The rudder motor of an underwater glider lies in a round, sealed bore and drives a mitre gear. This part carries the motor in that bore and fixes it to the mast that closes the bore. Measure from the motor's mounting face, forward being away from the gear.

- Gearmotor: 22 mm diameter and 72 mm long, with a 10 mm pilot 2 mm high and three M2 threads on a 17 mm circle.
- Housing bore: 30 mm, ending 3.5 mm aft of the motor's face at a floor with a 21.5 mm opening, which takes the gear and the heads of the motor's screws.
- Mast: a shoulder 84 mm forward of the face, from which a nose 22.9 mm across and 7 mm long points toward the motor.
- Reaction torque: 1.5 N m at peak.
- Motor, gear and mast go into the housing as one unit, and the gear's mesh depends on their length.
- Leads leave forward through the hollow mast.
- The bore stays dry. 40 a year.

The housing's bore already guides everything, so the holder is a plain cup that fills it: 29.9 mm outside, 23 inside. That leaves a 3.45 mm wall, enough for M3 threads, and half a millimetre round the motor.

The closed end is 3 mm thick and stops 0.5 mm short of the bore's floor. It has the hole for the motor's pilot and three for its M2 screws. The open end is 84 mm away and meets the mast's shoulder, so the cup's own length sets where the gear stands.

Two M3 set screws, opposite each other 3.5 mm from the open end, grip the mast's nose. They see 1.5 N m / 11.5 mm = 130 N between them at peak. Behind the motor 12 mm stay free, 7 for the nose and 5 for the leads to turn.

Turning from 6061 bar gives the outside, the bore and the end face true to each other.

CAD program (FreeCAD, mm):

```python
"""Motor holder. Z = 0 is the motor's mounting face and +Z points aft, to the gear; AFT and UP below only name the X and Z axes."""

import FreeCAD as App
import Part
from FreeCAD import Vector
from math import cos, radians, sin


def ring_of(radius, count, first=0):
    return [(radius * cos(radians(first + 360 * k / count)), radius * sin(radians(first + 360 * k / count))) for k in range(count)]


MOTOR_PLATE_T = 3.04
GEARMOTOR_SCREWS = ring_of(8.5, 3, 90)
GEARMOTOR_PILOT = 10
STOCK_X = 1775
BEVEL_BACK = 16
SEAT_X = 1660
HOLDER_D = 30
MAST_SPIGOT = 9
HOLDER_END = 3
RUDDER_MOTOR_X = STOCK_X - BEVEL_BACK - 3 - HOLDER_END
CLEAR = {2: 2.4, 3: 3.4, 4: 4.5, 5: 5.5, 6: 6.6, 8: 8.5}
AFT = Vector(1, 0, 0)
UP = Vector(0, 0, 1)


def on(z, spots):
    return [Vector(u, v, z) for u, v in spots]


def bore(spots, out, d, depth):
    """Flat-bottomed or through holes in a face that looks along out."""
    return [Part.makeCylinder(d / 2, depth, spot, out * -1) for spot in spots]


def motor_seat(z):
    """Pilot and screw holes for the face of a 22 mm gearmotor."""
    pilot = bore(on(z, [(0, 0)]), UP, GEARMOTOR_PILOT, MOTOR_PLATE_T)
    screws = bore(on(z, GEARMOTOR_SCREWS), UP, CLEAR[2], MOTOR_PLATE_T)
    return pilot + screws


HOLDER_L, HOLDER_SCREW_AT = RUDDER_MOTOR_X - SEAT_X - MAST_SPIGOT, 3.5

r = HOLDER_D / 2 - 0.05
foot = Vector(0, 0, -HOLDER_L)
holder = Part.makeCylinder(r, HOLDER_L + HOLDER_END, foot)
holder = holder.cut(Part.makeCylinder(11.5, HOLDER_L, foot))

# Both rims of the open end, then the outer rim of the motor end
holder = holder.makeChamfer(0.5, [e for e in holder.Edges if e.BoundBox.ZMax < -HOLDER_L + 0.01])
holder = holder.makeChamfer(0.8, [e for e in holder.Edges if e.BoundBox.ZMin > HOLDER_END - 0.01])

for hole in motor_seat(HOLDER_END):
    holder = holder.cut(hole)
for hole in bore([Vector(HOLDER_D / 2, 0, HOLDER_SCREW_AT - HOLDER_L)], AFT, 3, HOLDER_D):
    holder = holder.cut(hole)

result = holder
Part.show(result)
```
